An adjustable needle throttles the trapped oil at each end of our cylinders. This part screws into the cover, carries the needle and seals it. Nobody must be able to unscrew the needle into the open while oil is behind it.

Datum: the cover's side face. The cover has an M10 × 1 hole, fully threaded to 6.5 mm deep, with a recess 14 mm wide and 0.5 mm deep. In it lies a copper ring, 10.2 × 13.5 × 1 mm, to be tightened with 10 N m. The needle has an M4 × 0.7 stem that ends 8.5 mm outside, and a lock nut 2.2 mm high must fit on it. Its Ø4.95 shank begins 0.5 mm below the face, with an O-ring for a 5 mm bore centred at 3 mm.

Pressure peaks at 9 MPa. Two per cylinder, 6,000 a year in all.

Hexagon bar gives the spanner flats for nothing, so the part is turned from 14 mm free-cutting steel and blackened.

The needle goes in from the inner end. Its 4.95 mm shank runs in a 5 mm bore, 7 mm deep, and only the M4 stem passes through the head. Unscrewed too far, the shank meets the head and stops. At 9 MPa the oil pushes the needle out with 9 × 19.6 = 177 N, which the M4 thread in the head holds.

The head's corners are 16.2 mm across, wider than the recess. The copper ring lifts the head 0.5 mm off the cover, so it presses on the ring alone. Its top is then 4.5 mm out, which leaves 4 mm of stem for the lock nut. The bore's mouth has a lead-in 1 mm long for the O-ring, and a relief under the head lets the M10 thread run out.

The model, in build123d:

```python
"""Needle guide. The needle is screwed into it from inside, and so can't be screwed out under pressure. z = 0 is the underside of its head."""

from math import sqrt
from typing import NamedTuple
from build123d import *

class Thread(NamedTuple):
    d: float
    pitch: float
    length: float


class Drilling(NamedTuple):
    d: float
    depth: float


class Hexagon(NamedTuple):
    flats: float
    height: float


EDGE = 0.5
SHORT_LEAD_IN = 1  # with a drop of EDGE, for the small O-rings
VALVE_THREAD = Thread(10, 1, 8)
GUIDE_HEAD, GUIDE_SHANK, SHORT_RELIEF = Hexagon(14, 4), 7, 1.5
NEEDLE_BORE = Drilling(5, GUIDE_SHANK)  # in the guide, H7
NEEDLE_THREAD = Thread(4, 0.7, GUIDE_HEAD.height)
UP, DOWN = (Align.CENTER, Align.CENTER, Align.MIN), (Align.CENTER, Align.CENTER, Align.MAX)
CUT = Mode.SUBTRACT


def section(*points, plane=Plane.XY):
    """Half section of a round piece: (x, radius) on XY, (radius, z) on XZ."""
    with BuildSketch(plane) as half:
        Polygon(*points, align=None)
    return half.sketch


def hexagon(flats, plane=Plane.XY):
    with BuildSketch(plane) as sketch:
        RegularPolygon(flats / 2, 6, major_radius=False)
    return sketch.sketch


def relief_root(thread):
    """Root of a thread's run-out groove."""
    return round(thread.d - 1.55 * thread.pitch, 1)


corner, bore = GUIDE_HEAD.flats / sqrt(3), NEEDLE_BORE.d / 2
with BuildPart() as guide:
    extrude(hexagon(GUIDE_HEAD.flats), GUIDE_HEAD.height)
    revolve(section((GUIDE_HEAD.flats / 2, GUIDE_HEAD.height), (corner, GUIDE_HEAD.height), (corner, GUIDE_HEAD.height - EDGE), plane=Plane.XZ), mode=CUT)
    Cylinder(relief_root(VALVE_THREAD) / 2, SHORT_RELIEF, align=DOWN)
    with Locations((0, 0, -SHORT_RELIEF)):
        Cylinder(VALVE_THREAD.d / 2, GUIDE_SHANK - SHORT_RELIEF, align=DOWN)
    chamfer(guide.edges().filter_by(GeomType.CIRCLE).sort_by(Axis.Z)[0], EDGE)
    Hole(NEEDLE_THREAD.d / 2)
    with Locations((0, 0, -GUIDE_SHANK)):  # the O-ring's bore, and its lead-in
        Cylinder(bore, NEEDLE_BORE.depth, align=UP, mode=CUT)
        Cone(bore + EDGE, bore, SHORT_LEAD_IN, align=UP, mode=CUT)

result = guide.part
```
